Each wing of a tiny flapping aircraft swings on a pin that reaches forward from a thin frame plate. Design the bearing that carries this pin. Distances run forward from the plate's rear face.

- Plate: 0.5 mm thick, with a 1.2 mm hole in a round eye 2.0 mm across; the bearing is bonded in
- Pin: 0.5 mm carbon rod
- Front shoulder on the pin: at 4.2 mm
- Rear retainer: glued on the pin behind the bearing, and can be set to suit
- Load: ±0.38 N across the pin, at up to 5.15 mm
- Motion: about 47° of swing, 35 times a second, with a trace of oil
- Wing tip: 44 mm out; looseness should move it by less than 1 mm either way
- Two per aircraft, so 40 a year

Looseness at the wing tip sets the length. The bore is 0.55 mm, which leaves 0.05 mm of play on the pin. Over a bearing 4.45 mm long that allows 0.05/4.45 of tilt either way, or 0.5 mm at a tip 44 mm out. The front end stops 0.05 mm short of the pin's shoulder.

A 2.0 mm flange, 0.3 mm thick, rests on the plate's rear face. It sets the depth and squares the bush while the glue cures, which the 0.5 mm plate could not do alone. The seat is 1.17 mm, so it centres in the hole with room for a glue film, and its front edge has a small lead-in.

Phenolic runs on carbon with little oil and bonds well. The wall is only 0.31 mm, so the bush is turned from a blank that already has its bore. Seat and flange are cut in one holding. At the plate's front face the bush alone would bear 0.38 × 4.65 / 0.15 = 12 MPa.

The part in FreeCAD (millimetres):

```python
"""Long bush. z = 0 is the flange's rear end, 0.3 mm behind the plate's rear face, and Z runs forward.
The x values below run aft from the middle of the plate's thickness."""

import FreeCAD as App
import Part
from FreeCAD import Vector

PLATE, NOSE_T = 0.5, 0.5  # thickness of the wing's lever on the pin, and of the frame plate
EYE_D = 2.0  # the plate's eye, and the flange that rests on it
PLAY = 0.05  # running fits, glued seats and end float
PIN_D = 0.5
PIN_HOLE = PIN_D + PLAY
BUSH_HOLE = 1.2
SEAT_PLAY, LEAD_IN, FLANGE_T = 0.03, 0.08, 0.3
BUSH_D = BUSH_HOLE - SEAT_PLAY
SPAR_X, LEVER_GAP = -4.55, 0.2
LEVERS_REAR = SPAR_X + LEVER_GAP / 2 + PLATE
HINGE_BUSH_X = LEVERS_REAR + PLAY
LONG_BUSH_L = NOSE_T / 2 + FLANGE_T - HINGE_BUSH_X


def stepped(*steps):
    """The profile of a row of (diameter, length), with a lead-in on the last."""
    profile, z = [], 0
    for d, length in steps:
        profile += [(d / 2, z), (d / 2, z + length)]
        z += length
    r = profile[-1][0]
    return [*profile[:-1], (r, z - LEAD_IN), (r - LEAD_IN, z)]


LONG_BUSH_PROFILE = stepped((EYE_D, FLANGE_T), (BUSH_D, LONG_BUSH_L - FLANGE_T))
profile = LONG_BUSH_PROFILE
bore = PIN_HOLE

points = [(bore / 2, 0), *profile, (bore / 2, profile[-1][1]), (bore / 2, 0)]
section = Part.Face(Part.makePolygon([Vector(r, 0, z) for r, z in points]))

result = section.revolve(Vector(0, 0, 0), Vector(0, 0, 1), 360)
Part.show(result)
```
